In a fan-cooled power unit, air would rather pass beside the hot converters than through them. This part closes that side path.
- Datum: the converters' right-hand insulating wall, the plane to be closed, and the case floor; x right, y back, z up, in mm.
- The opening runs from x 0 to the case side at x 125.1, and from the floor to the lid at z 41.7.
- A ribbon cable 33 wide and 1.2 thick crosses just under the lid, centred at x 38.2.
- A small supply module further back, in line with x 66.2 and z 14, needs a jet of fresh air.
- The floor behind the plane is free for 20 mm.
- The fans can pull up to 800 Pa across it.
- It sits beside mains parts, so it must insulate and resist flame. 10,000 a year.

The load is light: 800 Pa on 124 × 41.2 mm is 4.1 N. At mid-height that bends the base with 84 N·mm, about 4 MPa in a 1 mm sheet, well within what polycarbonate takes. So I use PC V0 sheet, die-cut and folded once.

Stiffness sets the thickness: the wall is held only at the floor, and with a modulus of 2,300 MPa the top edge of a 0.4 mm sheet would lean back 0.0008 × 41.2⁴ / (8 × 2,300 × 0.4³ / 12) = 23 mm at 800 Pa. It would also sink several millimetres from the lid, and so reopen the side path. The 1 mm sheet cuts the lean to 23 × 0.4³ / 1³ = 1.5 mm, and its top edge stays close under the lid.

The wall is 124 mm long and 41.2 mm high. It leaves 0.3 mm at the converters' wall, 0.8 mm at the case side and 0.5 mm under the lid, so it drops in without buckling and little air gets past.

A 15 mm foot, folded toward the rear, is stuck to the floor. A notch 35 mm wide and 3 mm deep in the top edge lets the ribbon cable through. A window of 12 × 6 mm, in line with the supply module, turns part of the blocked air into the jet it needs.

CAD program (CadQuery, mm):

```python
"""Air baffle. x = 0 is its left end, 0.3 mm right of the converters' wall; the places named _AT count x from the middle of the case."""

import cadquery as cq

WIDTH = 442.4
COVER_T, TRAY_T = 1, 1  # each is bent at a radius of its thickness
SKIRT_PLAY = 0.3  # between the cover and each side of the tray
TRAY_X = WIDTH / 2 - COVER_T - SKIRT_PLAY
CONTROL_AT = (96, 5)
CONTROL_HEADER = (36, 72)
CONVERTER, CONVERTER_AT = (304, 100), {54: (-213, 22), 12: (-213, 128)}
BAFFLE_T = 1  # held only at its foot, a thinner wall would lean back from the lid
FILM_BEND = 1
FILM_H = 41.2
FILM_SIDE, FILM_FRONT, FILM_REAR = 2.8, 1, 4.4  # margins round a converter
ROOF_AT = (CONVERTER_AT[54][0] - FILM_SIDE, CONVERTER_AT[54][1] - FILM_FRONT)
ROOF = (CONVERTER[0] + 2 * FILM_SIDE, CONVERTER_AT[12][1] + CONVERTER[1] + FILM_REAR - ROOF_AT[1])
BAFFLE_AT = (ROOF_AT[0] + ROOF[0] + 0.3, 110)
BAFFLE_L, BAFFLE_FOOT, BAFFLE_NOTCH = TRAY_X - TRAY_T - 0.8 - BAFFLE_AT[0], 15, (35, 3)
BAFFLE_WINDOW, BAFFLE_WINDOW_AT = (12, 6), (160, 15)  # aims a jet of inlet air at the small supply module further back
HARNESS_X = CONTROL_AT[0] + CONTROL_HEADER[0]

t = BAFFLE_T
bend = FILM_BEND + t  # outer radius
baffle = (
    cq.Workplane("YZ")
    .moveTo(0, FILM_H)
    .lineTo(0, bend)
    .tangentArcPoint((bend, 0), relative=False)
    .lineTo(BAFFLE_FOOT, 0)
    .lineTo(BAFFLE_FOOT, t)
    .lineTo(bend, t)
    .tangentArcPoint((t, bend), relative=False)
    .lineTo(t, FILM_H)
    .close()
    .extrude(BAFFLE_L)
)
openings = (
    cq.Workplane("XZ")
    .moveTo(HARNESS_X - BAFFLE_AT[0], FILM_H - BAFFLE_NOTCH[1] / 2)
    .rect(*BAFFLE_NOTCH)  # for the ribbon cable
    .moveTo(BAFFLE_WINDOW_AT[0] - BAFFLE_AT[0], BAFFLE_WINDOW_AT[1] - TRAY_T)
    .rect(*BAFFLE_WINDOW)
    .extrude(-t)
)

result = baffle.cut(openings)
```
